Carries an optical encoder's LED and circuit board behind a motor. Heights rearward from the aluminium shield's face; x right from behind, y up, from the axis; mm.
- Shield: M2 threads at x ±11.8, in round seats 1 deep, 4.1 wide at −11.8 and 5.1 at +11.8. A ring, 31 inside, stands 2.4 high.
- Turning parts: 8.6 hub with a 12 flange from height 9.4 to 10.4, put in after the frame; 22 disc from height 10.4, shifted up to 0.25 when centred. A shim under the hub, picked by gauge from 0.1 to 0.9 in steps of 0.05, sets the optical gap.
- LED: 4.7 can, 5.4 rim, rim at height 5.2, can 4.4 high, at (0, −9); legs 2.54 apart, 2.6 long. Its wires run down and round to the board.
- Board: face at 12.6; on radius 13.7, 2.7 holes at 45° and 225° for 2.2 tapping screws, and a 2.1 hole at 135°. It shifts 0.25 each way to align.
- Cover: 33.1 opening passes over everything.

The 0.3 optical gap must hold within 0.05, warm or cold. 50,000 a year.

The frame sets the height of the optics, so it is moulded in PPS with 40 % glass, which creeps little, takes up almost no water and expands little with heat. The hub's shim takes up the spread of the moulded height, which the frame then has to keep.

A 1.5 mm deck, 32.4 mm across, stands on two feet. Its underside is at 4.2 mm, so it clears the shield's ring and leaves room for the LED's legs and wires. One side is cut flat at 14 mm from the axis to let the wires pass to the board.

Dowels of 4 and 5 mm under the feet locate the frame and stop it being fitted the wrong way round. The LED sits in a 5.5 mm well, and a 10 mm hole clears the hub.

Four posts carry the board at 12.6 mm, and their drafted sides stay about 0.5 mm outside the disc, or 0.2 mm when that is fully shifted. Two take the screws. A third has a 1.6 mm peg in the board's 2.1 mm hole, which keys the board yet leaves 0.25 mm each way for alignment.

The model, in CadQuery:

```python
"""Encoder frame. A deck on two dowelled feet, with a well for the LED and four posts for the board, one with a loose peg that keys it; Z points to the rear."""

import cadquery as cq
from math import cos, radians, sin, sqrt

MOULD_DRAFT = 1
CLOSE_HOLE = 2.2  # for M2
DOWEL_DS = (4, 5)
DOWEL_TAPER = 0.15
DOWEL_H = 0.8
PILOT_HOLE, PILOT_DEPTH = 1.9, 6.5  # for 2.2 tapping screws in glass-filled plastic
DECK, DECK_D, DECK_HOLE, DECK_FLAT = (4.2, 5.7), 32.4, 10, 14
FOOT_R, FOOT_D, FOOT_BORE, FOOT_T = 11.8, 6.6, 4.5, 1.5
POST_R, POST_D, PEG_POST_D, POST_PEG, POST_PEG_H = 13.7, 4.6, 3.2, 1.6, 1.4
TRACK_R = 9
WELL_D = 5.5
WELL_TOP = 8
LED_AT = 5.2
LED_PITCH = 2.54
DISC_T = 0.5
DISC_AT = 10.4
OPTICAL_GAP, MASK, DETECTOR = 0.3, (4, 0.4), (5, 1)
BOARD_AT = DISC_AT + DISC_T + OPTICAL_GAP + MASK[1] + DETECTOR[1]


def polar(r, angle):
    return r * cos(radians(angle)), r * sin(radians(angle))


def level(z):
    return cq.Workplane("XY", origin=(0, 0, z))


FEET = [polar(FOOT_R, a) for a in (0, 180)]
BOARD_SCREWS = [polar(POST_R, a) for a in (45, 225)]
BOARD_KEY, BOARD_REST = polar(POST_R, 135), polar(POST_R, 315)

flat_x = sqrt((DECK_D / 2) ** 2 - DECK_FLAT**2)
frame = (
    level(DECK[0])
    .moveTo(flat_x, -DECK_FLAT)
    .threePointArc((0, DECK_D / 2), (-flat_x, -DECK_FLAT))
    .close()
    .extrude(DECK[1] - DECK[0], taper=MOULD_DRAFT)
)
feet = (
    level(DECK[0])
    .workplane(invert=True)
    .pushPoints(FEET)
    .circle(FOOT_D / 2)
    .extrude(DECK[0], taper=MOULD_DRAFT)
)
frame = frame.union(feet)
for (x, y), d in zip(FEET, DOWEL_DS):
    dowel = cq.Solid.makeCone(
        (d - DOWEL_TAPER) / 2, d / 2, DOWEL_H, pnt=cq.Vector(-x, y, -DOWEL_H)
    )
    frame = frame.union(cq.Workplane(obj=dowel))

posts = (
    level(DECK[1])
    .pushPoints(BOARD_SCREWS)
    .circle(POST_D / 2)
    .extrude(BOARD_AT - DECK[1], taper=MOULD_DRAFT)
)
peg_posts = (
    level(DECK[1])
    .pushPoints([BOARD_KEY, BOARD_REST])
    .circle(PEG_POST_D / 2)
    .extrude(BOARD_AT - DECK[1], taper=MOULD_DRAFT)
)
peg = cq.Solid.makeCone(
    POST_PEG / 2,
    POST_PEG / 2 - DOWEL_TAPER,
    POST_PEG_H,
    pnt=cq.Vector(*BOARD_KEY, BOARD_AT),
)
well = (
    level(DECK[1])
    .pushPoints([(0, -TRACK_R)])
    .circle(WELL_D / 2 + 1)
    .extrude(WELL_TOP - DECK[1], taper=MOULD_DRAFT)
)
frame = frame.union(posts).union(peg_posts).union(cq.Workplane(obj=peg)).union(well)

foot_bores = (
    level(FOOT_T)
    .pushPoints(FEET)
    .circle(FOOT_BORE / 2)
    .extrude(DECK[1] - FOOT_T, taper=-MOULD_DRAFT)
)
frame = (
    frame.copyWorkplane(level(WELL_TOP))
    .pushPoints([(0, -TRACK_R)])
    .cboreHole(LED_PITCH + 1, WELL_D, WELL_TOP - LED_AT)
    .copyWorkplane(level(DECK[1]))
    .pushPoints([(0, 0)])
    .hole(DECK_HOLE)
    .cut(foot_bores)
    .copyWorkplane(level(DECK[1]))
    .pushPoints(FEET)
    .hole(CLOSE_HOLE)
    .copyWorkplane(level(BOARD_AT))
    .pushPoints(BOARD_SCREWS)
    .hole(PILOT_HOLE, PILOT_DEPTH)
)

result = frame
```
